- Cools an air compressor: draws air through a rear grille and blows it forward over the motor and cylinder. About 25 L/s is wanted.
- Datum: the shoulder on the motor shaft, distances rearward.
- Shaft tail: 13.95 mm across, 23 mm long, with a flat 5.95 mm from the axis. A clip sits in a groove at 18.1 mm.
- The motor's end cover stops 2.5 mm ahead of the shoulder.
- The fan turns in a round duct, 129 mm inside at its narrowest. Slots in the duct wall end at 11.5 mm; the grille is at 42 mm.
- Speed 2,850 rpm, anticlockwise seen from the grille.
- Warm, dusty air, up to 40 °C at the inlet.
- Yearly need: 20,000.

An axial fan fits a short duct, and at this volume it should leave a plain two-plate mould in one piece. The material is PA6-GF30, stiff enough for thin blades at a tip speed of 18.5 m/s.

It is 124 mm across, which leaves at least 2.5 mm to the duct. Ten blades stand on a 56 mm drum. They are pitched 43 degrees at the root and 24 at the tip, because the tip moves faster through the same air stream. Seen along the axis no blade covers the next: at the tip each takes 29 mm of a 39 mm pitch. The mould can therefore part along the blades without slides.

The blade tips begin at about 13.6 mm, behind the duct's slots, so solid wall surrounds them.

The hub is 18 mm long and ends just under the clip. Its D-shaped bore takes the drive on the shaft's flat.

CAD program (CadQuery, mm):

```python
"""Fan. An axial fan. Its blades are a right-handed screw, which blows forward over motor and cylinder"""

import math

import cadquery as cq

FAN_HUB = 18
TAIL_D = 14
TAIL_FLAT = 6
FAN_R = 62
DRUM_R = 28
BLADES = 10
BLADE_Z = (14.5, 27.5)
BLADE_ENDS = [(DRUM_R - 1.6, 7, 3), (FAN_R + 3, 15, 1.7)]  # radius, half width, height of the edges: pitched 43 degrees at the root and 24 at the tip


def loft_ends(root, tip):
    """A ruled loft between the corners (y, z) of a blade's two ends."""
    root_r, tip_r = (r for r, _, _ in BLADE_ENDS)
    return (
        cq.Workplane("YZ", origin=(root_r, 0, 0))
        .polyline(root).close()
        .workplane(offset=tip_r - root_r)
        .polyline(tip).close()
        .loft(ruled=True)
    )


def under_blade():
    """The wedge that lies under a blade; its back leans by 5 degrees."""
    low, high = BLADE_Z
    return loft_ends(*([(-w, low), (w + 1.2, low), (w, high)] for _, w, _ in BLADE_ENDS))


low, high = BLADE_Z
blade = loft_ends(
    *([(-w, low - t / 2), (w, high - t / 2), (w, high + t / 2), (-w, low + t / 2)] for _, w, t in BLADE_ENDS)
).intersect(cq.Workplane("XY").cylinder(4 * high, FAN_R))

# under each blade the drum is drafted the other way
pad = under_blade().intersect(
    cq.Workplane(obj=cq.Solid.makeCone(DRUM_R - 0.25, DRUM_R + 0.25, 2 * low))
)
blade = blade.union(pad)

fan = (
    cq.Workplane("XZ")
    .polyline([
        (0, 0), (DRUM_R - 0.25, 0), (DRUM_R, low), (DRUM_R - 0.25, high + 2), (DRUM_R - 2, high + 2),
        (DRUM_R - 2.4, 2.2), (10.2, 2.2), (9.9, FAN_HUB), (0, FAN_HUB),
    ])
    .close()
    .revolve(360, (0, 0, 0), (0, 1, 0))
    .edges("%CIRCLE")
    .edges(cq.selectors.BoxSelector((-DRUM_R, -DRUM_R, -1), (DRUM_R, DRUM_R, 3)))
    .fillet(1)
)
blades = (
    cq.Workplane("XY")
    .polarArray(0, 0, 360, BLADES)
    .eachpoint(lambda loc: blade.val().moved(loc))
)
fan = fan.union(blades)

# the D-shaped seat widens from its middle to both ends
flat_x = math.sqrt((TAIL_D / 2) ** 2 - TAIL_FLAT**2)
seat = (
    cq.Workplane("XY", origin=(0, 0, FAN_HUB / 2))
    .moveTo(flat_x, TAIL_FLAT)
    .threePointArc((0, -TAIL_D / 2), (-flat_x, TAIL_FLAT))
    .close()
    .extrude(FAN_HUB / 2, taper=-0.5)
)
fan = fan.cut(seat).cut(seat.mirror("XY", (0, 0, FAN_HUB / 2)))

result = fan
```
